- Job: keep the solder joints under a drone's power board from shorting to the hub's floor plate. Treat the plate as conductive, since it gets damp and dirty.
- Datum: hub centre, on the plate's flat upper face. An arm lies along +x and every 60° from it.
- Board: twelve-sided, 122 mm across flats, one flat toward each arm; its underside is 6 mm above the plate.
- Six board spacers, 7 mm in diameter, stand on the plate at 55 mm radius, at 30°, 90° and so on.
- Two lead grommets at x = ±9, y = 38 have collars 16.9 mm across, lying on the plate.
- Arm clamps begin 64 mm from the centre.
- Up to 50.4 V; vibration; no mechanical load.
- 300 a year.

The whole underside of the board carries joints, so the sheet takes the board's own outline, 122 mm across flats. Its corners reach 63.2 mm and stay inside the clamps.

Polycarbonate film 0.5 mm thick insulates far beyond 50 V and leaves 5.5 mm of air under the board. An adhesive back holds it flat against vibration without screws, which would be metal in just the wrong place.

The spacers must stand on the plate and not on soft adhesive, so each gets an 8 mm hole, 0.5 mm clear all round. The two grommets are so close that separate 18 mm holes would touch; one slot of 36 × 18 mm clears both collars by about 0.5 mm.

Everything is a flat outline, so a steel-rule die cuts sheet, holes and slot in one stroke.

The part in build123d (millimetres):

```python
"""Board insulator."""

from math import cos, radians, sin
from build123d import *

def polar(r, angle):
    return r * cos(radians(angle)), r * sin(radians(angle))


CORNER_ANGLES = range(30, 360, 60)
BOARD_R = 61
INSULATOR_T = 0.5
POST_R = 55
MAIN_PAD = (9, 38)
MAIN_GROMMET = (13, 8.3)


def twelve_sides(flat, corner, radius=0):
    """The board's outline: a face toward each arm and one between each two."""
    with BuildSketch() as plan:
        RegularPolygon(flat, 6, major_radius=False, rotation=30)
        RegularPolygon(corner, 6, major_radius=False, mode=Mode.INTERSECT)
        if radius:
            fillet(plan.vertices(), radius)
    return plan.sketch


POSTS = [polar(POST_R, a) for a in CORNER_ANGLES]

with BuildPart() as sheet:
    with BuildSketch():
        add(twelve_sides(BOARD_R, BOARD_R))
        with Locations((0, MAIN_PAD[1])):
            SlotCenterToCenter(2 * MAIN_PAD[0], MAIN_GROMMET[0] + 5, mode=Mode.SUBTRACT)
        with Locations(*POSTS):
            Circle(4, mode=Mode.SUBTRACT)
    extrude(amount=INSULATOR_T)

result = sheet.part
```
